A slide must not run off its bearing blocks, even with every lock open. It hangs on a 20 mm hardened shaft, and I want a plate on each end of that shaft. There are two shafts in a machine, so we need 240 plates a year.

The shaft's end has an M8 thread on its axis, 18 mm deep. A rubber pad, 6 mm thick with a 21 mm gap for the shaft, will be bonded to the plate's inner face and meets the block. The block's body is 42 mm wide. Running the slide to its end gently gives about 1.2 kN.

Walls pass on both sides, 24 mm from the shaft's centre. At the tighter end there are 18 mm free beyond the shaft, screw head included.

This is a large washer, so I make it as one: a disc laser cut from 5 mm S235, with one 9 mm hole and no second operation. It is zinc plated.

The diameter is 40 mm. That gives the rubber nearly 10 mm of width on each side of its gap, and leaves 4 mm to each wall. Being round, the plate takes its rubber at any angle.

The block pushes the plate away from the shaft, so the screw's head, 14 mm across, has to hold it. The 1.2 kN acts about 8.5 mm outside the head's edge, which is 10.2 N m. The rubber spans about three quarters of the head's rim, or 33 mm, so 5 mm plate sees 74 MPa. With a low-headed M8 screw the stack is about 10 mm, inside the 18 mm available.

The model, in CadQuery:

```python
"""Rail end. One is screwed on each end of an arm rail; it keeps the slide on its blocks, whatever the knobs do."""

import cadquery as cq

RAIL_END_D = 40
RAIL_END_T = 5
CLEARANCE = {4: 4.5, 5: 5.5, 6: 6.6, 8: 9, 10: 11, 12: 13.5, 16: 17.5}

result = (
    cq.Workplane("XY")
    .circle(RAIL_END_D / 2)
    .circle(CLEARANCE[8] / 2)
    .extrude(RAIL_END_T)
)
```
